In a glazed mantel clock the round head with the dial stands on two gold pillars, one under each side. Datum: the pillar's axis, and the floor's upper face as z = 0.
- Floor: a metal plate 4.76 mm thick with a window of 15.2 x 17.2 mm, the longer side from front to rear.
- Head: a leg with a flat end of 14.2 x 16.2 mm at z 106. It has a round recess, 7.7 mm wide and 1.3 mm deep, by which the pillar must centre the head.
- An M4 rod on the axis runs from the base into the leg and draws the head down.
- Two leads, 0.8 mm thick, run up inside, unseen. They enter the leg 5 mm behind the axis.
- The head weighs less than 0.5 kg.
- The same part serves left and right: 12,000 a year.

The rod takes the pull, so the pillar is only a spacer in compression and can be hollow. Metallised ABS gives the gold look at little weight, and the hollow hides rod and leads.

It is moulded upright on a long core, which needs draft. I use 0.5° inside and out, so the wall stays near 2 mm while the outside narrows from 16 x 18 mm at the foot to 14.2 x 16.2 mm at the top. There it meets the leg flush.

At the foot a spigot of 14.9 x 16.9 mm drops 3 mm into the window and stops the pillar from turning. A flange, 1 mm high and 16.8 x 18.8 mm, rests on the plate and covers the window's edge by 0.8 mm all round.

On top, a pilot 7.6 mm wide and 1.2 mm high centres the head and doesn't bottom in its recess. A 4.4 mm hole passes the rod. A slot across it, 2.6 x 11.6 mm, passes the leads and is the same front and rear, so the pillar can be fitted either way round.

The model, in CadQuery:

```python
"""Pillar."""

import cadquery as cq

LEAD_SLOT = 2.6
WALL = 2
PILLAR_W = 16
PILLAR_DEPTH = 18
PILLAR_H = 106
PILOT_D = 7.6
PILOT_H = 1.2


def panel(width, depth, r):
    """A centred rectangle with rounded corners."""
    return cq.Sketch().rect(width, depth).vertices().fillet(r)


# tapered
pillar = (
    cq.Workplane("XY")
    .placeSketch(panel(PILLAR_W, PILLAR_DEPTH, 2.4))
    .extrude(PILLAR_H, taper=0.5)
    .faces(">Z")
    .edges()
    .chamfer(0.4)
)

foot = (
    cq.Workplane("XY")
    .placeSketch(panel(PILLAR_W + 0.8, PILLAR_DEPTH + 0.8, 2.8))
    .extrude(1)
)

spigot = (
    cq.Workplane("XY")
    .placeSketch(panel(PILLAR_W - 1.1, PILLAR_DEPTH - 1.1, 2))
    .extrude(-3)
)

cavity = (
    cq.Workplane("XY", origin=(0, 0, -3))
    .placeSketch(panel(PILLAR_W - 2 * WALL, PILLAR_DEPTH - 2 * WALL, 1.5))
    .extrude(PILLAR_H - WALL + 3, taper=0.5)
)

pilot = (
    cq.Workplane("XY", origin=(0, 0, PILLAR_H))
    .circle(PILOT_D / 2)
    .extrude(PILOT_H)
    .faces(">Z")
    .edges()
    .chamfer(0.3)
)

top = cq.Workplane("XY", origin=(0, 0, PILLAR_H - WALL - 1))
bore = top.circle(4.4 / 2).extrude(PILOT_H + WALL + 1)
# for the leads
lead_slot = top.placeSketch(panel(LEAD_SLOT, 11.6, 0.6)).extrude(PILOT_H + WALL + 1)

result = (
    pillar.union(foot)
    .union(spigot)
    .cut(cavity)
    .union(pilot)
    .cut(bore)
    .cut(lead_slot)
)
```
